A dark accent with two printed stripes is wanted on the right flank of a pool cleaner's deck, where sun, chlorinated water and passing hands reach it. It lies in a flat pocket 0.8 mm deep, whose edge at the floor runs 0.3 mm outside the outline (−24, −9.4), (−19, −4.2), (60, −4.2), (56, −17.3), (52, −20.4), (−16, −16.0), in mm in the pocket's own plane with x forward and y up the flank. The pocket's corners are rounded to 1.8 mm. Its walls run level out of the leaning flank, so its mouth lies 0.25 mm lower on the flank than its floor. It carries no load except a wiping hand, and 30,000 are needed a year.

ASA keeps its colour in the sun, and a two-plate mould is enough for so plain a shape. The outline follows the pocket's floor with 0.3 mm of play all round, and its corners are rounded to 1.5 mm. At the deck's surface the gap is about 0.2 mm above the blade and 0.7 mm below it.

I make the blade 1.8 mm thick: 0.8 mm sits in the pocket and 1 mm stands proud, so it reads as a separate piece. The edges lean in by 12°, which takes 0.4 mm off each side over the full thickness. That serves as draft, but it is too steep to lead a hand over: with a sharp rim, the edge is a step 1 mm high that rises at 78°, and a wiping hand catches on it. So I round the rim of the front to 0.5 mm. The round takes up the top 0.4 mm of the step, and the flat of the front starts 0.8 mm inside the outline of the back.

The back is one flat face for an adhesive film, so the deck needs no holes. The front is flat too, because the stripes are printed on it.

The part in build123d (millimetres):

```python
"""Right trim. Black self-adhesive blade in the deck's flank; its stripes are printed."""

from build123d import *

HOOD_FLANK = [(175, -170, 162, 175, 66, 82, 7, 10, 0), (220, -156.3, 158.5, 161, 56, 78, 7, 10, 34), (229.5, -146.5, 146, 152, 52, 74, 7, 10, 62)]
TRIM = [(-24, 211), (-19, 216), (60, 216), (56, 203.5), (52, 200.5), (-16, 204.7)]
TRIM_T, TRIM_R = 1.8, 0.5  # thickness, and the radius of the front's rim


def trim_plane(side):
    """The deck's flat flank, with x forward on the right side."""
    (z0, *_, y0), (z1, *_, y1) = HOOD_FLANK[0][:4], HOOD_FLANK[1][:4]
    return Plane(origin=(0, side * y1, z1), x_dir=(-side, 0, 0), z_dir=(0, side * (z1 - z0), y0 - y1))


def trim_face(side, grow=0.0):
    lean = trim_plane(side).y_dir.Z
    wire = Wire.make_polygon([(-side * x, (z - HOOD_FLANK[1][0]) / lean) for x, z in TRIM])
    wire = Face(wire).fillet_2d(1.5, wire.vertices()).outer_wire()
    return Face(wire.offset_2d(grow) if grow else wire)


UP = (0, 0, 1)

with BuildPart() as p:
    extrude(trim_face(-1), amount=TRIM_T, dir=UP, taper=12)
    fillet(p.faces().sort_by(Axis.Z)[-1].edges(), TRIM_R)  # lets a wiping hand slide over

result = p.part
```
